This part closes the outside of a robot's track and carries the outer ends of its axles. Positions are (forward, up) in mm, from the glass under the middle of the track.
- Wheel axles: M5 at (±226, 47.5). Drive axle: M8 at (225, 138).
- Idler axle: M8 at height 138, adjustable from -229 to -212.
- Spacers: M6 at (±125, 104), (105, 157) and (±165, 37.5). Tensioner: M5 at (-125, 126) and (-125, 154).
- A rocker arm swings about (0, 52) in this part's own plane, between 1.2 and 6.0 mm out from its inner face. Its ends are 11 mm radii about (±50, 35.5), and its middle rises to 68. This part must stop it at 5 degrees each way.
- Tubes stand before and behind, with faces at ±279.
- The belt pulls with up to 480 N, shared with an inner plate.
- 300 a year, outdoors.

The rocker's stop decides the thickness. The arm lies up to 6.0 mm out from the inner face, so a 6.35 mm plate meets it over its full thickness. A 4.76 mm plate would catch only part of it.

A notch in the lower edge lets the arm swing. At 5 degrees the top of the arm's rounded end reaches 50.9 mm, so the notch has level shoulders at that height. Between them it rises to 73 mm, clear of the arm's middle. The stop costs no extra piece.

The plate is laser-cut 6061-T6, 552 mm long, which leaves 3 mm to the tube at each end. Its outline runs from 27 to 189 mm high. The idler's hole is a slot with 17 mm of travel, so the belt can be tightened with the plate on. Rows of 15 mm holes, rings of 13 mm holes and two windows take out weight. Five of the 6.6 mm holes, at (±85, 69), (±127, 69) and (-15, 85), take no screw and can be left out. The outer edges are broken by 0.3 mm.

The part in CadQuery (millimetres):

```python
"""Side plate."""

import math
import cadquery as cq

RAIL = 6.35
EDGE_BREAK = 0.3  # on the cut edges of pieces that are too large for the tumbler
CLEAR = {3: 3.4, 4: 4.5, 5: 5.5, 6: 6.6, 8: 9, 10: 11}
PLATE_Y, PLATE_LOW, PLATE_TOP = 276, 27, 189
BELT_BACK = 5
TOOTH_H = 2.5
DRIVE_Y = 225
IDLER_Y = -225
AXLE_Z = 138
TAKE_UP = (-4, 13)
ROLLER_D = 56
WHEEL_D = 80
WHEEL_Y = 226
ROLLER_Z, WHEEL_Z = (d / 2 + TOOTH_H + BELT_BACK for d in (ROLLER_D, WHEEL_D))
WHEEL_AXLES = [(s * WHEEL_Y, WHEEL_Z) for s in (-1, 1)]
ROCKER_Z = 52
ROCKER_HALF = 50
ROCKER_R = 11
ROCKER_SWING = 5
SPACERS = [(-125, 104), (125, 104), (105, 157)]
LOW_SPACERS = [(s * 165, 37.5) for s in (-1, 1)]
TENSION_Y = -125
TENSION_Z = 140
TENSION_PITCH = 28


def circle_of(pcd, count=4, start=45):
    return [(pcd / 2 * math.cos(a), pcd / 2 * math.sin(a)) for a in (math.radians(start + k * 360 / count) for k in range(count))]


def outline(points, t):
    """A polygonal plate; a point's third number rounds that corner."""
    body = cq.Workplane("XY").polyline([p[:2] for p in points]).close().extrude(t)
    for x, y, r in (p for p in points if len(p) > 2):
        body = body.edges(cq.selectors.NearestToPointSelector((x, y, t / 2))).fillet(r)
    return body


def holes(d, points):
    """Pins that cut round holes in the plate."""
    return cq.Workplane("XY").pushPoints(points).circle(d / 2).extrude(RAIL)


TENSION_SCREWS = [(TENSION_Y, TENSION_Z + s * TENSION_PITCH / 2) for s in (-1, 1)]

swing = math.radians(ROCKER_SWING)
stop = ROCKER_Z + ROCKER_HALF * math.sin(swing) - (ROCKER_Z - ROLLER_Z) * math.cos(swing) + ROCKER_R
half = [(46, 73, 4), (46, stop), (66, stop, 2), (66, PLATE_LOW, 3), (200, PLATE_LOW, 30), (PLATE_Y, 48, 8), (PLATE_Y, PLATE_TOP, 3)]

grid = cq.Workplane("XY", origin=(0, 137, 0)).rarray(28, 26, 6, 3).circle(7.5).extrude(RAIL)
windows = cq.Workplane("XY").pushPoints([(-155, 139), (155, 139)]).rect(24, 54).extrude(RAIL).edges("|Z").fillet(5)
take_up = (
    cq.Workplane("XY", origin=(IDLER_Y + sum(TAKE_UP) / 2, AXLE_Z, 0))
    .slot2D(TAKE_UP[1] - TAKE_UP[0] + CLEAR[8], CLEAR[8])
    .extrude(RAIL)
)

plate = (
    outline(half + [(-p[0], *p[1:]) for p in half[::-1]], RAIL)
    .cut(grid)
    .cut(windows)
    .cut(holes(13, [(s * (DRIVE_Y + u), AXLE_Z + v) for s in (-1, 1) for u, v in circle_of(76, 8, 0)[:7]]))
    .cut(holes(CLEAR[6], SPACERS + LOW_SPACERS + [(s * y, 69) for s in (-1, 1) for y in (85, 127)] + [(-15, 85)]))
    .cut(holes(CLEAR[8], [(DRIVE_Y, AXLE_Z)]))
    .cut(take_up)
    .faces("|Z")
    .edges()
    .chamfer(EDGE_BREAK)
    # the small screw holes keep sharp edges
    .cut(holes(CLEAR[5], TENSION_SCREWS + WHEEL_AXLES))
)

result = plate
```
